- Lower cross plate of an inspection robot's frame. It steadies a fixed vertical tube that guides the robot's lift.
- Datum: tube axis, and the plate's mid-height.
- Tube: 70 mm outside, held to ±0.15, pushed in from below. Worst side force 940 N, to front or back.
- Two side plates, inner faces 78 left and right. Each has M5 screws 30 in front and behind, and a 4 mm dowel in the middle that protrudes 8; all at mid-height.
- Limit switch with M12x1 body, vertical, 55 to the left.
- Cover blocks bear 55 in front and behind, with M4 screws 57 left and right at mid-height.
- Panels in front and behind end 7 above mid-height.
- Dry room; 120 a year.

This is a flat part with one accurate bore, so it is cut by laser from 6061 plate; the ends and the bore are then milled, and the edge holes made in a jig.

The M5 threads in its edges set the thickness. At 10 mm they keep 2.5 mm of metal above and below, and the top stays 2 mm under the panels.

The bore is 70.4 mm, so the largest tube still slides in, with a lead-in to 72 mm on the underside, where the tube enters.

The side force goes into the side plates through the two dowels: 470 N each on 12.6 mm², or 37 MPa, even if the screws' friction is ignored. The dowels also fix the plate's place, so the screws only clamp.

The switch is screwed straight into an M12x1 thread. On the right there is a 20 x 40 mm opening.

The part in FreeCAD (millimetres):

```python
"""Floor plate. The tube's axis is x = y = 0; z = 0 is the top of the robot's rail, 439 above the plate's mid-height."""

import FreeCAD as App
import Part
from FreeCAD import Vector

UP = (0, 0, 1)
DOWN = (0, 0, -1)
BOTH = (-1, 1)
PITCH = {2: 0.4, 3: 0.5, 4: 0.7, 5: 0.8, 6: 1, 8: 1.25, 10: 1.5}
DOWEL_D = 4
DOWEL_L = 16
FRAME_X = 78
FLOOR_Z, FLOOR_T, FLOOR_Y, FLOOR_SCREW_Y = -439, 10, 55, 30
TUBES = (70, 64, 58, 52, 46, 40, 34)
EXTRUDED_PLAY = 0.4
HOME_X = -55
SHELL_SCREW_X = 57


def drilled(spots, d, depth, way=UP):
    """Holes into a face that looks that way."""
    return [Part.makeCylinder(d / 2, depth, Vector(*p), -Vector(*way)) for p in spots]


def tapped(spots, m, depth, way=UP):
    """Blind threads, drilled three pitches deeper."""
    pitch = PITCH[m]
    return drilled(spots, m, depth, way) + drilled(spots, m - pitch, depth + 3 * pitch, way)


def countersunk(spots, d, top, depth, way=UP):
    cones = [Part.makeCone(top / 2, d / 2, (top - d) / 2, Vector(*p), -Vector(*way)) for p in spots]
    return drilled(spots, d, depth, way) + cones


def rounded(width, height, radius, centre=(0, 0)):
    """A block through the plate's thickness with rounded upright edges."""
    corner = Vector(centre[0] - width / 2, centre[1] - height / 2, top - FLOOR_T)
    block = Part.makeBox(width, height, FLOOR_T, corner)
    return block.makeFillet(radius, [e for e in block.Edges if e.BoundBox.ZLength > FLOOR_T / 2])


top = FLOOR_Z + FLOOR_T / 2
plate = rounded(2 * FRAME_X, 2 * FLOOR_Y, 6)
holes = countersunk([(0, 0, top - FLOOR_T)], TUBES[0] + EXTRUDED_PLAY, TUBES[0] + 2, FLOOR_T, DOWN)
holes += drilled([(HOME_X, 0, top)], 12, FLOOR_T)
holes.append(rounded(20, 40, 8, (54, 0)))
for s in BOTH:
    holes += tapped([(s * FRAME_X, a * FLOOR_SCREW_Y, FLOOR_Z) for a in BOTH], 5, 14, (s, 0, 0))
    holes += drilled([(s * FRAME_X, 0, FLOOR_Z)], DOWEL_D, DOWEL_L / 2 + 1, (s, 0, 0))
    holes += tapped([(a * SHELL_SCREW_X, s * FLOOR_Y, FLOOR_Z) for a in BOTH], 4, 10, (0, s, 0))

result = plate.cut(holes).removeSplitter()
Part.show(result)
```
